- Front bearing of an actuator's shaft, and also the spigot that centres the actuator on its machine. It must come out for service.
- Datum: the housing's front face, inward positive.
- Housing bore 44.45 mm, ending 15.9 mm deep at a step to 43.4 mm.
- The machine's recess takes a 44.45 mm pilot standing 2.4 mm proud.
- Shaft 22.2 mm, swinging at up to 1,000°/s. No relubrication.
- A 1/4-20 set screw with a 3.2 mm cup point comes in square to the axis at 8.5 mm. The bush may go in at any angle.
- Loads: up to 4.7 kN across, at slow swings, and 6 kN for a moment at a stop; 356 N outward from a 33 mm hub on the inner face.
- 2,000 a year.

With no relubrication, the bearing has to carry its own oil. I press it from iron-copper powder, sinter it and fill it with oil. The same piece is long enough to form the pilot: 15.9 + 2.4 = 18.3 mm.

- **Bore:** 22.26 mm, a 0.06 mm running fit. It is cut with a sharp tool, since grinding would close the pores. The load spreads to 4,700 / (22.2 × 17.4) = 12 MPa, and 16 MPa for a moment at a stop.
- **Outside:** ground to 44.42 mm, which slides into the housing by hand and still centres the machine.
- **Locking:** a groove runs all round, so the bush needs no clocking. Its flat floor is 4.5 mm wide and 1.8 mm deep, and the 3.2 mm point bites there clear of both flanks. The screw then pushes only across the bush and does not wedge it against the shallow step.

The part in CadQuery (millimetres):

```python
"""Front bush. Along Z from the pilot's face."""

import cadquery as cq

DEPTH = 65
EDGE = 0.3
LEAD_IN = 0.5
PILOT_D, PILOT_PROUD = 44.45, 2.4  # 1.75 in mounting pilot
SET_SCREW_Y = -24
SHAFT_D = 22.2
THRUST_SPAN = 33  # from the pinion's hub to the back of the collar
END_PLAY = 0.2  # with both bushes against their shoulders
BUSH_FACE = (THRUST_SPAN + END_PLAY) / 2
BUSH_SEAT_L = DEPTH / 2 - BUSH_FACE
FRONT_BUSH_BORE = SHAFT_D + 0.06  # running fit
FRONT_BUSH_D = PILOT_D - 0.03  # slip fit
FRONT_BUSH_L = BUSH_SEAT_L + PILOT_PROUD
LOCK_DEPTH, LOCK_FLOOR_W = 1.8, 4.5  # a groove all round: the set screw bites into its floor, clear of both flanks
LOCK_AT = SET_SCREW_Y + DEPTH / 2 + PILOT_PROUD
PM_CHAMFER, PM_LAND = 0.4, 0.2  # edge of a pressed powder part


def pressed_edge(r, z, inward, up):
    """Chamfer and land of a pressed part's edge at (r, z), from the wall to the face; inward and up point into the metal."""
    return [(r, z + up * PM_CHAMFER), (r + inward * PM_LAND, z + up * PM_CHAMFER), (r + inward * (PM_LAND + PM_CHAMFER), z)]


inner, outer = FRONT_BUSH_BORE / 2, FRONT_BUSH_D / 2
profile = [
    *pressed_edge(inner, 0, 1, 1),
    *pressed_edge(outer, 0, -1, 1)[::-1],
    (outer, LOCK_AT - LOCK_FLOOR_W / 2 - LOCK_DEPTH),
    (outer - LOCK_DEPTH, LOCK_AT - LOCK_FLOOR_W / 2),
    (outer - LOCK_DEPTH, LOCK_AT + LOCK_FLOOR_W / 2),
    (outer, LOCK_AT + LOCK_FLOOR_W / 2 + LOCK_DEPTH),
    (outer, FRONT_BUSH_L - EDGE),
    (outer - EDGE, FRONT_BUSH_L),
    (inner + LEAD_IN, FRONT_BUSH_L),
    (inner, FRONT_BUSH_L - LEAD_IN),
]
bush = cq.Workplane("XZ").polyline(profile).close().revolve(360, (0, 0), (0, 1))

result = bush
```
